- First link of a SCARA robot, from shoulder to elbow; 800 a year.
- Datum: shoulder axis, x toward the elbow; z = 0 is 3 mm above the base. A ceiling lies at z = 62.
- Shoulder reducer, from below: output face z = 33, hub 63 mm, eight M8 on a 42 mm circle. Its fixed body, 86 mm across, ends at z = 30. Round it stand a fixed 112 mm ring up to z = 16 and a stop block up to z = 39.
- Elbow reducer, from above at x = 325: output face z = 33, hub 50 mm, eight M6 on a 32 mm circle, body 72 mm down to z = 36.
- Under the outer arm a stop lug turns round the elbow axis, 55 to 74 mm from it; its underside lies at z = 57.
- Two stop pads, 12 × 16 × 26 mm, at radius 50 mm, ±21.5°, z = 17 to 43, each held by an M4 screw from above; 28 kN along the arc in a crash, which crushes a pad by 4 mm.
- Elbow stop on top at x = 262: foot 40 × 16 × 8 mm, two M6 24 mm apart; 14 kN.
- At 132° of swing the beam must pass a post 57.7 mm from its centre line. In a crash it swings on to 137°, where the post is 49.4 mm from that line, and must still pass.
- Covers of 1.5 mm sheet: on top of the shoulder a 117 mm cap, four M3 on a 109 mm circle; underneath, a lid over the pockets and the elbow's screws, six M3.
- Peak torque 178 N m at the shoulder, 73 N m at the elbow; static bending about 90 N m.

The link must be flat enough for its slot, yet enclose one reducer from above and receive another from the opposite side. A sand casting in A356 gives these wells almost ready. Milling from solid would begin with an 8.8 kg block.

It is 56 mm deep, 6 mm under the ceiling, but only 1 mm under the outer arm's stop lug. A sand casting can be out by as much, so a top left as cast might foul the lug. Within 76 mm of the elbow axis it is therefore cast 2 mm higher, save along its rounded edge, and milled to z = 56. A beam 96 mm wide would pass the post with only 1.4 mm to spare in a crash. The post is sand cast too, and with each 1 mm out they would touch. Above the crease the beam is therefore 92 mm wide, which leaves 3.4 mm in a crash and almost 12 mm at 132°. Below the crease each side steps in by another 0.5 mm. The shoulder head is 129 mm across, and its well, 118 mm across at the mouth, leaves 2.4 mm round the fixed ring. Each hub bears on a 12 mm web.

Between the joints, pockets open downward under a 6 mm roof, with 7 mm ribs. Where the elbow stop's foot is let in, the roof is 18 mm thick, so its screws have metal to pull on.

One cast lug lies between the two stop pads and backs both. Each of its ends is milled along with a 2 mm pocket in the roof, so the pad's force goes into the casting and not into a screw. Hub seats and the faces round them are milled, as they run close to fixed parts.

The model, in build123d:

```python
"""Inner arm."""

import functools
from dataclasses import dataclass
from math import asin, cos, degrees, radians, sin, tan
from build123d import *

UP = (Align.CENTER, Align.CENTER, Align.MIN)
DOWN = (Align.CENTER, Align.CENTER, Align.MAX)
TOP = (0, 0, 1)
BOTTOM = (0, 0, -1)
PITCH = {3: 0.5, 4: 0.7, 5: 0.8, 6: 1, 8: 1.25}  # ISO 262 coarse threads
CLEAR = {3: 3.4, 4: 4.5, 5: 5.5, 6: 6.6, 8: 9}  # ISO 273 clearance holes
SINK_M4 = 9
LEAD_IN = 0.5
DRAFT, POCKET_DRAFT, CAST_FILLET = 1.1, 2, 3


def polar(r, angle, x=0, y=0):
    return (x + r * cos(radians(angle)), y + r * sin(radians(angle)))


def ring(r, count, first=0, x=0):
    """Places on a bolt circle."""
    return [polar(r, first + 360 * k / count, x) for k in range(count)]


def both(*places):
    """Each place and its mirror image across the centre line."""
    return [(x, side * y) for x, y in places for side in (1, -1)]


def grid(xs, ys):
    return [(x, y) for x in xs for y in ys]


@dataclass(frozen=True)
class Holes:
    """A pattern of like holes in one face."""

    out: tuple  # the way out of that face
    level: float  # where the face lies on that axis
    places: list  # the two other coordinates, in the order x, y, z
    d: float
    depth: float
    kind: str = "drilled"  # or "tapped", "reamed"
    through: bool = False
    counterbore: tuple = ()  # diameter, depth
    countersink: float = 0

    def mouths(self, above=0):
        axis = [abs(v) for v in self.out].index(1)
        return [(*p[:axis], self.level + above * self.out[axis], *p[axis:]) for p in self.places]

    def seats(self, above=0):
        """Where screws or pins stand, so far above the face."""
        return [Plane(mouth, z_dir=self.out).location for mouth in self.mouths(above)]

    @property
    def core(self):
        return self.d - PITCH[self.d]

    @property
    def drilled_depth(self):
        return self.depth + (3 * PITCH[self.d] if self.kind == "tapped" and not self.through else 0)


LINK_1 = 325
SHOULDER_RANGE = 132


@dataclass(frozen=True)
class Reducer:
    """Cup-type strain wave unit with its own crossed roller bearing."""

    size: int
    ratio: int
    flange: float
    flange_t: float
    bolt_circle: float
    bolts: int
    first_bolt: float
    pilot: float
    body: float
    length: float
    hub: float
    hub_circle: float
    hub_thread: int
    grams: int

    @property
    def holes(self):
        return ring(self.bolt_circle / 2, self.bolts, self.first_bolt)


SHOULDER_GEAR = Reducer(25, 80, 107, 10, 96, 8, 22.5, 67, 86, 36, 63, 42, 8, 1500)
ELBOW_GEAR = Reducer(20, 50, 93, 8, 82, 6, 0, 56, 72, 34, 50, 32, 6, 980)
HUB_PILOT_H = 2
DECK_Z = 215
STOP_BEYOND, STOP_CORNER = 0.5, 2
STOP_RING_T = 9
STOP_PAD, STOP_PAD_R, STOP_PAD_GAP, STOP_PAD_ANGLE = (12, 16, 26), 50, 1, 26  # width, length and height; where its middle lies as it meets the block
LUG_ANGLE, LUG_STOCK, PAD_SEAT_R, PAD_SEAT_PLAY = 180 - SHOULDER_RANGE - STOP_BEYOND - STOP_PAD_ANGLE, 2.5, 6, 0.3  # the pads' seats are milled
SHOULDER_LUG, SHOULDER_LUG_H = (45, 63, LUG_ANGLE, STOP_PAD[1] / 2 - LUG_STOCK), 23
STOP_FOOT_X = 63
STOP_FOOT_L = 40
STOP_FOOT_W = 16
STOP_FOOT_T = 8
ELBOW_STOP_TAPS = Holes(TOP, 0, both((STOP_FOOT_X, (STOP_FOOT_L - STOP_FOOT_W) / 2)), 6, STOP_FOOT_T, "tapped", True)
ARM_Z, ARM_H = 218, 56
SHOULDER_R, ELBOW_R, BEAM_HALF, WAIST_R, ARM_EDGE, ARM_LOW_EDGE = 64.5, 60, 46, 60, 2, 1
BEAM_CREASE = 0.5  # the beam steps in less than the heads, as it is narrow above the crease too, to pass the post in a crash
TOP_MILL_R, TOP_STOCK = 76, 2  # round the elbow the top is cast higher, and milled to clear the outer arm's stop lug
CREASE, CREASE_FROM, CREASE_TO, CREASE_Z, CREASE_KNEE_R = 2.5, 97, 281, 45, 80
ARM_WALL, ARM_RIB, ARM_RIBS, POCKET_FROM, POCKET_HALF, POCKET_CORNER = 6, 7, (125, 200), 68, 37, 6
SHOULDER_FACE = DECK_Z + SHOULDER_GEAR.length - ARM_Z
CHASSIS_Z = 285
ELBOW_FACE = CHASSIS_Z - ELBOW_GEAR.length - ARM_Z
WEB_T, SKIRT_R, SKIRT_H, HUB_PAD_R, TOP_WELL_R, ELBOW_ROOM_R, LOW_WELL_R = 12, 59, 41, 37.5, 33, 40, 42
STOP_PAD_Z = DECK_Z + SHOULDER_GEAR.flange_t + STOP_RING_T + STOP_PAD_GAP - ARM_Z
CAP_R = 59
CAP_DEPTH = 1.5
LID_HALF = 40
LID_R = 52
LID_CLEAR_R = 64.5
LID_DEPTH = 3.5
SHOULDER_HUB_HOLES = Holes(TOP, SHOULDER_FACE + WEB_T, ring(SHOULDER_GEAR.hub_circle / 2, 8), CLEAR[8], WEB_T, through=True)
ELBOW_HUB_HOLES = Holes(BOTTOM, ELBOW_FACE - WEB_T, ring(ELBOW_GEAR.hub_circle / 2, 8, x=LINK_1), CLEAR[6], WEB_T, through=True)
CAP_TAPS = Holes(TOP, ARM_H - CAP_DEPTH, ring(54.5, 4, 45), 3, 6, "tapped")
PAD_SCREW_HOLES = Holes(TOP, CAP_TAPS.level, both(polar(STOP_PAD_R, LUG_ANGLE)), CLEAR[4], CAP_TAPS.level - STOP_PAD_Z - STOP_PAD[2], through=True, countersink=SINK_M4)  # under the cap
LID_TAPS = Holes(BOTTOM, LID_DEPTH, grid(ARM_RIBS, (-30, 30)) + both(polar(47, 45, LINK_1)), 3, 6, "tapped")
STOP_SEAT, STOP_SEAT_T = (34, 52), 18  # the roof is thicker under the elbow stop
ELBOW_STOP_HOLES = Holes(BOTTOM, ARM_H - STOP_SEAT_T, [(LINK_1 - x, y) for x, y in ELBOW_STOP_TAPS.places], CLEAR[6], STOP_SEAT_T - STOP_FOOT_T, through=True, counterbore=(11, 1))


def add_holes(*patterns):
    """Cuts hole patterns in the part being built. Threads are plain, at their major diameter."""
    for holes in patterns:
        with Locations(*holes.seats()):
            Cylinder(holes.d / 2, holes.depth, align=DOWN, mode=Mode.SUBTRACT)
            if holes.drilled_depth > holes.depth:
                Cylinder(holes.core / 2, holes.drilled_depth, align=DOWN, mode=Mode.SUBTRACT)
            if holes.counterbore:
                Cylinder(holes.counterbore[0] / 2, holes.counterbore[1], align=DOWN, mode=Mode.SUBTRACT)
            if holes.countersink:
                Cone(0, holes.countersink / 2, holes.countersink / 2, align=DOWN, mode=Mode.SUBTRACT)


def add_bore(x, z, out, d, depth):
    """A pilot bore with its lead-in."""
    with Locations(Plane((x, 0, z), z_dir=out)):
        Cylinder(d / 2, depth, align=DOWN, mode=Mode.SUBTRACT)
        Cone(d / 2, d / 2 + LEAD_IN, LEAD_IN, align=DOWN, mode=Mode.SUBTRACT)


def add_round(d, z0, z1, places=((0, 0),), mode=Mode.ADD):
    with Locations(*[(x, y, z0) for x, y in places]):
        Cylinder(d / 2, z1 - z0, align=UP, mode=mode)


def flared(depth, draft=POCKET_DRAFT):
    return depth * tan(radians(draft))


def rounded_box(plane, centre, width, height, radius):
    with BuildSketch(plane) as outline:
        with Locations(centre):
            RectangleRounded(width, height, radius)
    return outline.sketch


def stop_sector(inner, outer, half, back=0):
    """Part of a ring, whose ends are set back from two radii."""
    inside, outside = (half - degrees(asin(back / r)) for r in (inner, outer))
    with BuildSketch() as sector:
        with BuildLine():
            ThreePointArc(polar(outer, -outside), (outer, 0), polar(outer, outside))
            Line(polar(outer, outside), polar(inner, inside))
            ThreePointArc(polar(inner, inside), (inner, 0), polar(inner, -inside))
            Line(polar(inner, -inside), polar(outer, -outside))
        make_face()
    return sector.sketch


def stop_outline(stop):
    with BuildSketch() as outline:
        add(stop_sector(*stop))
        fillet(outline.vertices(), STOP_CORNER)
    return outline.sketch


def stop_foot(play=0):
    with BuildSketch() as foot:
        with Locations((STOP_FOOT_X, 0)):
            SlotOverall(STOP_FOOT_L - play, STOP_FOOT_W - play, rotation=90)
    return foot.sketch


def arm_outline(z, inset=0):
    """A beam between two round heads."""
    with BuildSketch(Plane.XY.offset(z)) as outline:
        Circle(SHOULDER_R - inset)
        Rectangle(LINK_1, 2 * (BEAM_HALF - min(inset, BEAM_CREASE)), align=(Align.MIN, Align.CENTER))
        with Locations(Location((LINK_1, 0), 180)):
            Circle(ELBOW_R - inset)
        fillet(outline.vertices().filter_by_position(Axis.X, 1, LINK_1 - 1), WAIST_R + inset)
    return outline.sketch


def arm_body(inset=0):
    with BuildPart() as body:
        extrude(-arm_outline(ARM_H, inset).face(), amount=ARM_H, taper=DRAFT)
        fillet(body.edges().group_by(Axis.Z)[0], ARM_LOW_EDGE)
    return body.part


@functools.cache
def arm_skin():
    """Widest at its top, where the mould parts; below the slanted crease the sides step in."""
    with BuildPart() as skin:
        add(arm_body())
        fillet(skin.edges().group_by(Axis.Z)[-1], ARM_EDGE)
        with BuildPart(mode=Mode.SUBTRACT):
            with BuildSketch(Plane.XZ) as step:
                Polygon((CREASE_FROM, 0), (2 * LINK_1, 0), (2 * LINK_1, CREASE_Z), (CREASE_TO, CREASE_Z), align=None)
                fillet(step.vertices().sort_by_distance((CREASE_TO, CREASE_Z))[0], CREASE_KNEE_R)
            extrude(amount=2 * ELBOW_R, both=True)
            add(arm_body(CREASE), mode=Mode.SUBTRACT)
    return skin.part


def lid_outline(z, inset=0):
    with BuildSketch(Plane.XY.offset(z)) as outline:
        Rectangle(LINK_1, 2 * (LID_HALF - inset), align=(Align.MIN, Align.CENTER))
        with Locations(Location((LINK_1, 0), 180)):
            Circle(LID_R - inset)
        with Locations(Location((0, 0), 180)):
            Circle(LID_CLEAR_R + inset, mode=Mode.SUBTRACT)
        fillet(outline.vertices().filter_by_position(Axis.X, 1, LINK_1 - 1), POCKET_CORNER + 0.5 - inset)
    return outline.sketch


ARM_WELLS = {"skirt": (0, 0, BOTTOM, SKIRT_R, SKIRT_H), "shoulder screws": (0, ARM_H, TOP, TOP_WELL_R, ARM_H - SHOULDER_FACE - WEB_T),
             "elbow gear": (LINK_1, ARM_H, TOP, ELBOW_ROOM_R, ARM_H - ELBOW_FACE - HUB_PILOT_H), "elbow screws": (LINK_1, 0, BOTTOM, LOW_WELL_R, ELBOW_FACE - WEB_T)}


def arm_well(x, z, out, r, depth):
    with BuildPart() as well:
        with Locations(Plane((x, 0, z), z_dir=out)):
            Cone(r - flared(depth), r, depth, align=DOWN)
        fillet(well.edges().filter_by(GeomType.CIRCLE).sort_by(SortBy.RADIUS)[0], CAST_FILLET - 1)
    return well.part


def hanging_boss(outline, roof, height):
    """Hangs from a cast roof at that level, with draft and a fillet."""
    with BuildPart() as boss:
        with BuildSketch(Plane.XY.offset(roof)):
            add(outline)
            offset(amount=CAST_FILLET)
        extrude(amount=HUB_PILOT_H, dir=TOP)
        with BuildSketch(Plane.XY.offset(roof), mode=Mode.PRIVATE) as root:
            add(outline)
        extrude(-root.sketch.face(), amount=height, taper=POCKET_DRAFT)
        fillet(boss.faces().filter_by(Plane.XY).sort_by(Axis.Z)[1].inner_wires()[0].edges(), CAST_FILLET - 1)
    return boss.part


def top_stock():
    """Lies within the arm's rounded edge, and round the well of the elbow gear."""
    edge = ARM_EDGE + 1
    with BuildSketch(Plane.XY.offset(ARM_H)) as stock:
        Rectangle(LINK_1, 2 * (BEAM_HALF - edge), align=(Align.MIN, Align.CENTER))
        with Locations((LINK_1, 0)):
            Circle(TOP_MILL_R, mode=Mode.INTERSECT)
            Circle(ELBOW_R - edge)
            Circle(ELBOW_ROOM_R, mode=Mode.SUBTRACT)
    return stock.sketch


@functools.cache
def arm_casting():
    """The arm with its cast hollows: three pockets, the skirt over the shoulder gear with its hub pad and stop lug, the wells at both joints and the seat of the elbow stop; and with the stock on its top."""
    with BuildPart() as arm:
        add(arm_skin())
        with BuildSketch(mode=Mode.PRIVATE) as pockets:
            Rectangle(LINK_1, 2 * POCKET_HALF, align=(Align.MIN, Align.CENTER))
            with Locations(Location((0, 0), 180)):
                Circle(POCKET_FROM, mode=Mode.SUBTRACT)
            with Locations((LINK_1, 0)):
                Circle(LOW_WELL_R + ARM_RIB, mode=Mode.SUBTRACT)
            with Locations(*[(x, 0) for x in ARM_RIBS]):
                Rectangle(ARM_RIB, 2 * BEAM_HALF, mode=Mode.SUBTRACT)
            fillet(pockets.vertices(), POCKET_CORNER)
        with BuildPart(mode=Mode.SUBTRACT) as hollows:
            extrude(pockets.sketch, amount=ARM_H - ARM_WALL, taper=POCKET_DRAFT)
            fillet(hollows.edges().group_by(Axis.Z)[-1], CAST_FILLET)
        for well in ARM_WELLS.values():
            add(arm_well(*well), mode=Mode.SUBTRACT)
        with BuildSketch(mode=Mode.PRIVATE) as hub_pad:
            Circle(HUB_PAD_R)
        add(hanging_boss(hub_pad.sketch, SKIRT_H, SKIRT_H - SHOULDER_FACE + HUB_PILOT_H))
        add(hanging_boss(stop_outline(SHOULDER_LUG), SKIRT_H, SHOULDER_LUG_H))
        fillet(arm.edges().sort_by_distance((SKIRT_R, 0, SKIRT_H - SHOULDER_LUG_H / 2))[:3], CAST_FILLET - 1)
        add(hanging_boss(rounded_box(Plane.XY, (LINK_1 - STOP_FOOT_X, 0), *STOP_SEAT, POCKET_CORNER), ARM_H - ARM_WALL, STOP_SEAT_T - ARM_WALL))
        extrude(top_stock(), amount=TOP_STOCK, dir=TOP)
    return arm.part


def pad_seats():
    """Where the mill runs along each face of the shoulder's lug, and on into the roof."""
    with BuildSketch() as seats:
        for side in (1, -1):
            with Locations(Rot(0, 0, side * LUG_ANGLE)), Locations((STOP_PAD_R, side * PAD_SEAT_PLAY / 2)):
                RectangleRounded(STOP_PAD[0] + 2 * PAD_SEAT_R, STOP_PAD[1] + PAD_SEAT_PLAY, PAD_SEAT_R)
    return seats.sketch


def stop_pocket():
    with BuildSketch(Plane((LINK_1, 0, ARM_H), x_dir=(-1, 0, 0))) as pocket:
        add(stop_foot())
    return pocket.sketch


with BuildPart() as arm:
    add(arm_casting())
    add_bore(0, SHOULDER_FACE - HUB_PILOT_H, BOTTOM, SHOULDER_GEAR.hub, HUB_PILOT_H)
    add_bore(LINK_1, ELBOW_FACE + HUB_PILOT_H, TOP, ELBOW_GEAR.hub, HUB_PILOT_H)
    add_round(2 * CAP_R, ARM_H - CAP_DEPTH, ARM_H, mode=Mode.SUBTRACT)
    add_round(2 * (TOP_MILL_R + 2), ARM_H, ARM_H + 2 * TOP_STOCK, [(LINK_1, 0)], Mode.SUBTRACT)  # the mill runs out past the stock
    extrude(lid_outline(0), amount=LID_DEPTH, mode=Mode.SUBTRACT)
    extrude(pad_seats(), amount=STOP_PAD_Z + STOP_PAD[2], mode=Mode.SUBTRACT)
    extrude(stop_pocket(), amount=-STOP_FOOT_T, mode=Mode.SUBTRACT)
    add_holes(SHOULDER_HUB_HOLES, ELBOW_HUB_HOLES, CAP_TAPS, PAD_SCREW_HOLES, LID_TAPS, ELBOW_STOP_HOLES)

result = arm.part
```
